- Closes the underside of a prosthetic palm. The wearer pushes on its inside; the hand grips against its outside.
- Datum: wrist axis; x toward the little finger, y to the fingertips, z out of the back. The palm's flat underside is z −8.
- Four countersunk M3 × 6 screws into inserts at (−34.5, 26), (−35.2, 55.5), (35.3, 54), (35.2, 27).
- Five other screws, heads 4.2 mm across, must stay reachable from below: (−24.1, 74.3), (−4.6, 79.6), (14.9, 71.9), (34.4, 61.9), (−38, 36), the last seated at z −8.6 and leaning 32°, so that its driver comes from the wrist side, 20° toward the little finger.
- Outside, a 66 mm can lies across the hand on 1 mm of rubber and must not be squeezed out toward the wrist.
- Inside, the heel of the wearer's palm is 32 mm thick, under a roof at about z 17; padding of 3 mm is added.
- Load: 95 N downward near y 24.
- Sweat and washing; 100 a year, scaled to the wearer.

The can and the heel want the same thing: a plate that curves down toward the wrist. From y 56 it follows an arc of 34 mm through 60°, which with the rubber fits a can of 33 mm radius. Between the roof and the padding this leaves about 38 mm at the heel.

A round ridge of 2 mm radius ends the curve and stiffens its edge. On the can's side it is level with the arc and forms no lip; the curve itself holds the can in, which would have to drop 17 mm to pass under its end. Cheeks 2.5 mm thick close both sides and tie the curved wall to the flange.

The plate is 2.5 mm thick, but the push lands near the two rear screws, so the ears there are 6 mm. All four heads are sunk to the same 2.2 mm from the palm's face, so one screw length serves. The outline clears the upright screws, but the lower edge of a plain ear would stand 0.6 mm in the path of the leaning one's head: it passes 1.5 mm from the screw's axis, and the head needs 2.1 mm. So a groove 5 mm across is cut into that edge along the screw's axis. It gives the head 0.4 mm of room all round, and leaves about 1 mm of wall to the countersunk hole.

Thick ears, curve and cheeks in one piece, a little different for each wearer, suit sintered PA12, built flange down.

The model, in CadQuery:

```python
"""Palm plate."""

import math
import cadquery as cq

PALM_BASE = -8  # the flat underside
PLATE_T = 2.5
PLATE_EAR_T = 6
PLATE_EAR_Y = 35
PLATE_SCREWS = [(-34.5, 26), (-35.2, 55.5), (35.3, 54), (35.2, 27)]
PLATE = [(-39.2, 21.2), (-39.2, 29), (-33.5, 33.5), (-33.5, 45), (-40, 51), (-40, 71.5), (-21, 71.5), (-21, 76.5), (5.4, 76.5), (5.4, 69), (22.5, 69),
         (22.5, 64.5), (29, 64.5), (29, 59.2), (39.8, 59.2), (39.8, 22)]  # it clears the four upright screws; a groove in the thick ear clears the leaning one
CRADLE_Y, CRADLE_R, CRADLE_WRAP, CRADLE_X, CHEEK_T, RIDGE_R = 56, 33, 60, (-28.3, 29), 2.5, 2
PALM_PAD_T = 1
FLAT_SCREW_LEN, FLAT_HEAD_D, FLAT_HOLE_D = 6, 6.72, 3.4  # ISO 10642 M3x6
FLAT_GRIP, FLAT_HEAD_PLAY = 2.2, 0.2  # from a sunk head's top to its insert
FAR = 60  # reach of a cut that runs right through
CRADLE_Z = PALM_BASE - PLATE_T - PALM_PAD_T - CRADLE_R
LEANING_SCREW = (
    cq.Location((-38.06, 36.32, -8.62))
    * cq.Location((0, 0, 0), (0, 0, 1), 20)
    * cq.Location((0, 0, 0), (1, 0, 0), -32.5)
)  # its seat, to the hundredth; its head points down the axis
GROOVE_D = 5  # lets its 4.2 mm head and the driver past the ear


def polar(r, angle):
    return r * math.cos(math.radians(angle)), r * math.sin(math.radians(angle))


def countersink():
    """The sunk hole for a flat-head screw whose head lies in z = 0 and which points up."""
    mouth = FLAT_HEAD_D / 2 + FLAT_HEAD_PLAY
    bore = FLAT_HOLE_D / 2
    return (
        cq.Workplane("XZ")
        .polyline([
            (0, -FLAT_HEAD_PLAY - FLAT_SCREW_LEN),
            (mouth, -FLAT_HEAD_PLAY - FLAT_SCREW_LEN),
            (mouth, -FLAT_HEAD_PLAY),
            (bore, -FLAT_HEAD_PLAY + mouth - bore),  # a 90 degree head
            (bore, FLAT_SCREW_LEN),
            (0, FLAT_SCREW_LEN),
        ])
        .close()
        .revolve(360, (0, 0), (0, 1))
    )


near, far = CRADLE_X
under = CRADLE_R + PALM_PAD_T
over = under + PLATE_T
wrap_end = 90 + CRADLE_WRAP
ridge_y, ridge_z = polar(under + RIDGE_R, wrap_end)

# the rear ears, which take most of the wearer's push, are thicker
plate = (
    cq.Workplane("XY", origin=(0, 0, PALM_BASE))
    .polyline(PLATE)
    .close()
    .extrude(-PLATE_EAR_T)
    .edges("|Z")
    .fillet(2)
    .cut(
        cq.Workplane("XY")
        .box(2 * FAR, FAR, PLATE_EAR_T, centered=(True, False, False))
        .translate((0, PLATE_EAR_Y, PALM_BASE - PLATE_T - PLATE_EAR_T))
    )
)

# the cradle's two cheeks, hollowed from above
cheeks = (
    cq.Workplane("YZ", origin=(near - CHEEK_T, CRADLE_Y, CRADLE_Z))
    .moveTo(0, under)
    .lineTo(0, over)
    .lineTo(ridge_y - RIDGE_R, over)
    .lineTo(ridge_y - RIDGE_R, ridge_z)
    .threePointArc((ridge_y, ridge_z - RIDGE_R), polar(under, wrap_end))
    .threePointArc(polar(under, 90 + CRADLE_WRAP / 2), (0, under))
    .close()
    .extrude(far - near + 2 * CHEEK_T)
)
hollow = (
    cq.Workplane("XY")
    .box(far - near, FAR, FAR, centered=False)
    .translate((near, CRADLE_Y - FAR, CRADLE_Z))
)
plate = plate.union(cheeks).cut(hollow)

# the cradle with its round ridge
ridge_at = under + RIDGE_R
meet = wrap_end - math.degrees(math.acos((over**2 + ridge_at**2 - RIDGE_R**2) / (2 * over * ridge_at)))  # where the ridge leaves the cradle's back
cradle = (
    cq.Workplane("YZ", origin=(near, CRADLE_Y, CRADLE_Z))
    .moveTo(0, under)
    .lineTo(0, over)
    .threePointArc(polar(over, (90 + meet) / 2), polar(over, meet))
    .threePointArc(polar(under + 2 * RIDGE_R, wrap_end), polar(under, wrap_end))
    .threePointArc(polar(under, 90 + CRADLE_WRAP / 2), (0, under))
    .close()
    .extrude(far - near)
)
plate = plate.union(cradle)

for x, y in PLATE_SCREWS:
    plate = plate.cut(countersink().translate((x, y, PALM_BASE - FLAT_GRIP)))

# the groove in the ear's lower edge, along the leaning screw's axis
groove = cq.Workplane(cq.Plane(LEANING_SCREW)).circle(GROOVE_D / 2).extrude(-FAR / 3)
plate = plate.cut(groove)

result = plate
```
